A toy robot's single circuit board feeds its motor, speaker and five lamps from 4.5 V. It stands upright behind the gearbox, sockets facing back. Datum: the board's centre, X across, Y up.

- Held only by the gearbox: two pockets, 15.2 mm wide and 1.76 mm thick, centred on X = 0, run from 12.1 to 14.6 mm above and below the centre. Between them 24.2 mm is free in height.
- Trunk ribs leave 47 mm in width.
- Nine upright sockets (pitch, pin hole, body):
  - five lamps, 2 poles: 2.0, 0.75, 5.9 × 4.5 mm
  - supply, 2 poles: 2.5, 1.0, 7.5 × 3.8 mm
  - switch, 2 poles: 1.5, 0.73, 4.5 × 3.5 mm
  - motor, 3 poles: 1.5, 0.73, 6 × 3.5 mm
  - speaker, 2 poles: 1.25, 0.5, 4.25 × 3.2 mm
- Plugs go in by hand during assembly; leads leave over the upper and lower edges.
- Up to 0.55 A, dry indoor use. 100,000 a year.

The pockets fix the thickness at 1.6 mm and call for a tab above and below, each 15 mm wide and 3.5 mm high. With the tabs trapped, the board needs no screws. It is a two-layer FR4 board, 39 × 22 mm between the tabs, which leaves 4 mm to the ribs on each side. All corners have a 1 mm radius, the inner ones included, so a round cutter can run the outline.

Because leads leave over both long edges, the sockets stand in two rows, 7.5 mm above and below the centre. The upper row has five at 7.7 mm spacing. Two lamp sockets at that spacing stand 1.8 mm apart. The lower row has switch, supply, motor and one lamp. The wide supply socket is moved to X = −8.3, which leaves 1.1 mm to the switch's. The middle of the lower row, about 9 mm, stays free of sockets. In all, 19 pin holes are drilled, each to its own socket's size.

The model, in CadQuery:

```python
"""Board."""

import cadquery as cq

BOARD = (39, 22, 1.6)
BOARD_TAB = (15, 3.5)  # above and below, trapped between the gearbox's halves
BOARD_CORNER = 1
PLUG_APART = 7.7
PLUG_ROW = 7.5
PLUGS = {**{name: (PLUG_APART * column, PLUG_ROW) for column, name in enumerate(("left lamp", "visor", "speaker", "hand", "right lamp"), -2)},
         "switch": (-2 * PLUG_APART, -PLUG_ROW), "supply": (-8.3, -PLUG_ROW), "motor": (PLUG_APART, -PLUG_ROW), "chest": (2 * PLUG_APART, -PLUG_ROW)}
SERIES = {"lamp": (2, 2, 0.75),  # poles, pitch, hole
          "supply": (2, 2.5, 1),
          "switch": (2, 1.5, 0.73),
          "motor": (3, 1.5, 0.73),  # its middle pole is empty
          "speaker": (2, 1.25, 0.5)}
PLUG_SERIES = {name: SERIES.get(name, SERIES["lamp"]) for name in PLUGS}


def both(points):
    """A symmetric outline from its +X half."""
    return tuple(points) + tuple((-x, y) for x, y in reversed(points) if x)


def board_outline():
    x, y, (wide, high) = BOARD[0] / 2, BOARD[1] / 2, BOARD_TAB
    return both(((wide / 2, -y - high), (wide / 2, -y), (x, -y), (x, y), (wide / 2, y), (wide / 2, y + high)))


board = cq.Workplane("XY").polyline(board_outline()).close().extrude(BOARD[2]).edges("|Z").fillet(BOARD_CORNER)
for name, (poles, pitch, hole) in PLUG_SERIES.items():
    holes = cq.Workplane("XY").center(*PLUGS[name]).rarray(pitch, 1, poles, 1).circle(hole / 2).extrude(BOARD[2])
    board = board.cut(holes)

result = board
```
